Between the upper arm and the elbow joint of a robot arm, one piece turns the load path through a right angle. Its datum is the point where the two axes cross. On each axis a spigot of 95.92 mm diameter and 18 mm length enters, its shoulder 76 mm from that point. Beyond the shoulders, the upper arm starts 110 mm across and the joint's housing 118 mm. Each spigot has six radial M5 threads 9 mm from its shoulder, an O-ring whose groove ends 16.4 mm from it, and a 3 mm locating pin that stands 2 mm proud, 2.6 mm from it, midway between two of the threads and on the side toward the other spigot. The joint's drive puts up to 204 N m through the piece. Four loose cables pass inside. The gallery is wet, and 12 pieces are needed a year.

A hollow right-angle bend with two accurate bores is a casting job: A356 in sand round one core, then both mouths milled. Cut from a block, most of the metal would be chips, and the curved inside would be hard to reach.

The outside is 110 mm across, flush with the upper arm. The core is 91 mm right through, so both 96 mm seats are cut from 2.5 mm of stock. Each seat is 18.5 mm deep, which takes the spigot and runs 2 mm past its O-ring groove.

The seats need a straight of 19 mm at each end. That leaves a bend radius of 76 − 19 = 57 mm, tight on the inside but smooth for the cables.

Six countersunk M5 holes and a pin notch match each spigot, so it goes in one way only. At a seat, 204 N m gives 204,000 / 54,900 mm³ = 3.7 MPa before the holes. The outside is powder coated, with the seats masked.

CAD program (CadQuery, mm):

```python
"""Elbow."""

import cadquery as cq

neck, seat, spigot, neck_screw = 110, 96, 18, 5
NECK_SCREWS = 6
SLIP = 0.04
SPIGOT_PIN = (3, 8)
SPIGOT_PIN_OUT = 2
NOTCH_DEPTH = 4.5
NECK_STOCK = 2.5
SUNK_IN = 0.3
ELBOW_OUT, ELBOW_R = 76, 57
ELBOW_CORE = seat - 2 * NECK_STOCK  # one size right through, so that both seats are bored from full stock, down to a shoulder
CLEAR = 5.5
SUNK = 2.24  # ISO 10642 head, in diameters


def drill_sunk(size, depth):
    """Clearance holes for countersunk screws."""
    head, d = SUNK * size, CLEAR
    tool = (
        cq.Workplane("XZ", origin=(neck / 2 - SUNK_IN, 0, -spigot / 2))
        .polyline([(1, 0), (1, head / 2 + 1), ((d - head) / 2, d / 2), (-depth, d / 2), (-depth, 0)])
        .close()
        .revolve(360, (0, 0), (1, 0))
    )
    return [tool.rotate((0, 0, 0), (0, 0, 1), 360 * (i + 0.5) / NECK_SCREWS) for i in range(NECK_SCREWS)]


def notch_cut():
    """Takes a spigot's pin."""
    width = SPIGOT_PIN[0] + SLIP
    return cq.Workplane("XY").center(seat / 2, 0).slot2D(2 * SPIGOT_PIN_OUT + width, width).extrude(-NOTCH_DEPTH)


def seat_cut():
    """The bore that takes a spigot, down from a neck's mouth."""
    return (
        cq.Workplane("XZ")
        .polyline([(0, 0), (seat / 2 + 0.5, 0), (seat / 2, -0.5), (seat / 2, -spigot - 0.5), (0, -spigot - 0.5)])
        .close()
        .revolve(360, (0, 0), (0, 1))
        .union(notch_cut())
    )


ELBOW_MOUTHS = [
    cq.Plane(origin=(ELBOW_OUT, 0, 0), xDir=(0, 0, 1), normal=(1, 0, 0)),
    cq.Plane(origin=(0, 0, ELBOW_OUT), xDir=(1, 0, 0), normal=(0, 0, 1)),
]


def elbow_body(d):
    """A quarter bend with a straight at each end."""
    body = (
        cq.Workplane("YZ", origin=(ELBOW_R, 0, 0))
        .circle(d / 2)
        .revolve(90, (0, ELBOW_R), (1, ELBOW_R))
    )
    for mouth in ELBOW_MOUTHS:
        body = body.union(cq.Workplane(mouth).circle(d / 2).extrude(ELBOW_R - ELBOW_OUT))
    return body


elbow = elbow_body(neck).cut(elbow_body(ELBOW_CORE))
cutters = [seat_cut()] + drill_sunk(neck_screw, (neck - seat) / 2 + 1)
for mouth in ELBOW_MOUTHS:
    for cutter in cutters:
        elbow = elbow.cut(cq.Workplane(obj=cutter.val().moved(mouth.location)))

result = elbow
```
